Forty times a year, a steel post under a spider figure has to pass as a gnarled old tree trunk. This part is the left half of that disguise.

- Datum: the post's axis at the top of the imitation rock. The post is 42 mm across.
- The halves meet in the upright plane through the axis, from the spider's head to its tail, and are glued round the post after it is bolted down.
- The foot must hide a round opening in the rock, 114 mm across.
- Plugs over the floor bolts lie beyond 100 mm from the axis and must stay free.
- The spider's rounded belly rests against the top, 245 mm up at the axis.
- It carries no load except visitors' hands. A painted coat goes on afterwards.

Bark with ridges and hollows is slow to carve 40 times, so the half is foamed in a mould. Every ridge and furrow is a rise or dip over the joint plane, so the bark side draws straight out.

The foot is 134 mm long and covers the opening in the rock, yet stays inside the plugs. Above it the trunk narrows, swells to 127 mm at 180 mm height and draws in to about 77 mm under the belly. Even there about 13 mm of foam remains beside the post. Burrs rise up to 13 mm, and a slanting hollow sinks up to 16.

The groove for the post is 42.4 mm across, which leaves 0.2 mm for glue. The top is shaped to the belly, so no gap shows. Foam is light and glues well to steel and to the other half.

CAD program (CadQuery, mm):

```python
"""Front trunk left. The origin is the post's axis at the top of the rock. The half is drawn lying down: height along +Y, the spider's tail toward +X, the joint plane at z = 0 and the bark toward +Z."""

import math
import cadquery as cq

ROCK_TOP = 84
TRUNK = [  # rows above the rock: height, front, back, half depth
    (0, -68, 66, 66), (12, -68, 62, 63), (26, -65, 58, 60), (40, -61, 57, 57), (54, -56, 57, 54), (68, -52, 56, 52), (82, -49, 54, 50), (96, -48, 50, 48),
    (110, -49, 46, 47), (124, -48, 47, 47), (138, -51, 50, 48), (152, -57, 54, 49), (166, -63, 57, 51), (180, -69, 58, 52), (194, -67, 52, 51),
    (208, -57, 44, 47), (222, -47, 38, 43), (238, -42, 35, 40), (258, -40, 35, 39), (280, -42, 38, 41),
]
GNARLS = [  # ridges and furrows of a trunk's side, each from one place (x, height) to another: half width, rise; the far side is like the near one
    ((-34, 178), (-27, 98), 9, -13), ((-54, 190), (-46, 150), 10, 9), ((-43, 135), (-42, 80), 7, 5), ((-4, 174), (2, 146), 18, 13), ((6, 128), (10, 88), 12, 7),
    ((-20, 72), (34, 16), 14, -16), ((-28, 46), (-34, 8), 18, 13), ((-4, 18), (4, 0), 12, 7), ((28, 66), (52, 10), 9, 10), ((30, 152), (32, 100), 8, -9),
    ((34, 184), (38, 172), 12, 7), ((-20, 212), (18, 202), 10, -7),
]
LEG_LEVEL = 395
HEAD = [  # x, half width, underside, top, height of the widest line
    (-172, 3, 40, 48, 44), (-170, 18, 15, 72, 43), (-164, 36, -8, 96, 42), (-152, 54, -28, 117, 41), (-133, 73, -44, 141, 40), (-105, 92, -56, 162, 39),
    (-72, 107, -62, 177, 38), (-35, 118, -65, 185, 38), (3, 123, -66, 185, 38), (40, 122, -65, 177, 38), (76, 116, -62, 163, 38), (110, 106, -57, 145, 37),
    (142, 93, -50, 124, 35), (172, 77, -41, 102, 31), (198, 59, -31, 79, 26), (220, 39, -19, 57, 20), (235, 20, -5, 36, 16),
]
HEAD_FULLNESS = (2.1, 2.6)  # above and below the widest line; 2 is an ellipse
POST_D = 42
GLUE_GAP = 0.2


def polar(r, angle):
    return cq.Vector(r * math.cos(math.radians(angle)), r * math.sin(math.radians(angle)))


def closed_curve(plane, origin, points):
    return (
        cq.Workplane(plane, origin=origin)
        .spline(points, periodic=True, parameters=list(range(len(points) + 1)), makeWire=True)
        .val()
    )


def head_form():
    sections = []
    for x, half, under, top, mid in HEAD:
        points = []
        for k in range(24):
            way = polar(1, 15 * k - 90)
            high, n = (top - mid, HEAD_FULLNESS[0]) if way.y > 0 else (mid - under, HEAD_FULLNESS[1])
            way = way * (1 / (abs(way.x) ** n + abs(way.y) ** n) ** (1 / n))
            points.append((half * way.x, mid + high * way.y))
        sections.append(closed_curve("YZ", (x, 0, 0), points))
    return cq.Workplane(obj=cq.Solid.makeLoft(sections))


def gnarl(at):
    """How far the ridges and furrows raise a trunk's side at a place."""
    total = 0
    for start, end, width, rise in GNARLS:
        line, off = cq.Vector(*end) - cq.Vector(*start), cq.Vector(*at) - cq.Vector(*start)
        off = off - line * min(max(off.dot(line) / line.dot(line), 0), 1)
        total += rise * math.exp(-((off.Length / width) ** 2))
    return total


def trunk_form():
    sections = []
    for height, front, back, half in TRUNK:
        points = []
        for k in range(48):
            way = polar(1, 90 + 7.5 * k)
            x = (front + back) / 2 + (back - front) / 2 * way.x
            points.append((x, (half + gnarl((x, height))) * way.y))
        sections.append(closed_curve("XZ", (0, height, 0), points))
    return cq.Workplane(obj=cq.Solid.makeLoft(sections))


# The seat of the body that stands on a trunk, and the way for its post
head = head_form().translate((0, 0, LEG_LEVEL - ROCK_TOP)).rotate((0, 0, 0), (1, 0, 0), -90)
post = cq.Workplane("XZ").circle(POST_D / 2 + GLUE_GAP).extrude(TRUNK[-1][0] + 20, both=True)

near_side = cq.Workplane("XY").box(400, 800, 200, centered=(True, True, False))

result = trunk_form().intersect(near_side).cut(head).cut(post)
```
